- Purpose: keeps a 1.9 m tall rolling lamp from tipping. About 8 kg is needed, as low as possible.
- Datum: the underside of the plastic base, 65 mm above the floor, and the pole's axis.
- The base has five hollow legs, 72° apart. Each has a free bay from 50 to 137 mm radius, 34 mm wide at the mouth, 31 mm at the roof with rounded corners, 44 mm deep.
- The hub's lower ring, 48 to 55 mm across, bears on the datum plane.
- An M10 bolt on the axis pulls the part up with 10 kN. Its head and washers add 10.6 mm below.
- At least 20 mm must stay free above the floor.
- Dry indoor floors, wet mopping.
- Yearly need: 3,000.

Weight for little money in a hidden place means grey iron, sand cast and painted.

A flat star alone would have to be about 48 mm thick, and the bolt head would then hang some 6 mm above the floor. So the star is 30 mm thick, with arms 44 mm wide, and five lugs rise into the empty legs. The lugs are 82 × 26 mm and 40 mm high, and hold about 2.8 kg of the total. Altogether 1.07 dm³ × 7.2 kg/dm³ = 7.7 kg. The lugs have about 4 mm of play at the sides and stop the ballast turning far. The 2.5 mm fillets at their feet take up part of it and leave 1.5 mm at the mouth of the legs. Lugs 28 mm wide would leave only 0.5 mm there, too little for a rough casting: a lug 2 mm out of place would hold the leg's edge 0.5 mm off its seat. With 26 mm, the same lug lifts the edge by less than 0.1 mm.

The arms reach 138 mm at the top and slope in to 100 mm at the underside. Draft is 3° on the star and 2° on the lugs, and the plan corners have 8 mm radii so that the pattern leaves the sand cleanly. The only machining is the 11 mm bolt hole.

The part in FreeCAD (millimetres):

```python
"""Ballast."""

import math

import FreeCAD as App
import Part
from FreeCAD import Vector

LEGS = 5
BALLAST_H, BALLAST_R, BALLAST_FOOT_R, BALLAST_W = 30, 138, 100, 44  # 7.7 kg
KEY_R, KEY_L, KEY_W, KEY_H = 93, 82, 26, 40  # lugs that fill the legs, with room for the fillets at their feet
BOLT_HOLE = 11

Z = Vector(0, 0, 1)


def is_level(shape, z):
    """Whether all corners of an edge or a face are at height z."""
    return all(abs(vertex.Z - z) < 1e-4 for vertex in shape.Vertexes)


def tapered(corners, radius, height, taper):
    """A solid from z = 0 to height that narrows by taper degrees; its corners go counterclockwise and are rounded."""
    inset = abs(height) * math.tan(math.radians(taper))
    rails = []
    faces = []
    for i, corner in enumerate(corners):
        before = (corners[i - 1] - corner).normalize()
        after = (corners[(i + 1) % len(corners)] - corner).normalize()
        half = before.getAngle(after) / 2
        centre = corner + (before + after).normalize() * (radius / math.sin(half))
        axis = after.cross(before)  # up at an outer corner, down at an inner one
        scale = 1 - math.copysign(inset, axis.z) / radius
        for side in (before, after):
            start = corner + side * (radius / math.tan(half))
            end = centre + (start - centre) * scale + Vector(0, 0, height)
            rails.append((start, end))
        faces.append(Part.makeLine(*rails[-2]).revolve(centre, axis, 180 - 2 * math.degrees(half)))
    for i in range(len(corners)):
        (a, b), (d, c) = rails[2 * i - 1], rails[2 * i]
        faces.append(Part.Face(Part.makePolygon([a, b, c, d, a])))
    caps = []
    for z in (0, height):
        edges = [edge for face in faces for edge in face.Edges if is_level(edge, z)]
        caps.append(Part.Face(Part.Wire(Part.sortEdges(edges)[0])))
    return Part.makeSolid(Part.makeShell(faces + caps))


def ballast_casting():
    """Its top, which bears on the base, is z = 0."""
    arm = [
        Vector(BALLAST_W / 2 / math.tan(math.pi / LEGS), -BALLAST_W / 2, 0),
        Vector(BALLAST_R, -BALLAST_W / 2, 0),
        Vector(BALLAST_R, BALLAST_W / 2, 0),
    ]
    angles = [360 / LEGS * i for i in range(LEGS)]
    plan = [App.Rotation(Z, angle).multVec(corner) for angle in angles for corner in arm]
    key = tapered(
        [
            Vector(KEY_R - KEY_L / 2, -KEY_W / 2, 0),
            Vector(KEY_R + KEY_L / 2, -KEY_W / 2, 0),
            Vector(KEY_R + KEY_L / 2, KEY_W / 2, 0),
            Vector(KEY_R - KEY_L / 2, KEY_W / 2, 0),
        ],
        8,
        KEY_H,
        taper=2,
    )
    # the seam of the cone lies between two arms
    cone = Part.makeCone(BALLAST_FOOT_R, BALLAST_R + 9, BALLAST_H, Vector(0, 0, -BALLAST_H)).rotated(Vector(), Z, 180)
    casting = (
        tapered(plan, 8, -BALLAST_H, taper=3)
        .common(cone)
        .multiFuse([key.rotated(Vector(), Z, angle) for angle in angles])
    )
    top = next(face for face in casting.Faces if is_level(face, 0))
    key_feet = [edge for wire in top.Wires if not wire.isSame(top.OuterWire) for edge in wire.Edges]
    key_tops = [edge for edge in casting.Edges if is_level(edge, KEY_H)]
    return casting.makeFillet(2.5, key_tops + key_feet)


bolt_hole = Part.makeCylinder(BOLT_HOLE / 2, BALLAST_H + 2, Vector(0, 0, -BALLAST_H - 1))
ballast = ballast_casting().cut(bolt_hole)

result = ballast
Part.show(result)
```
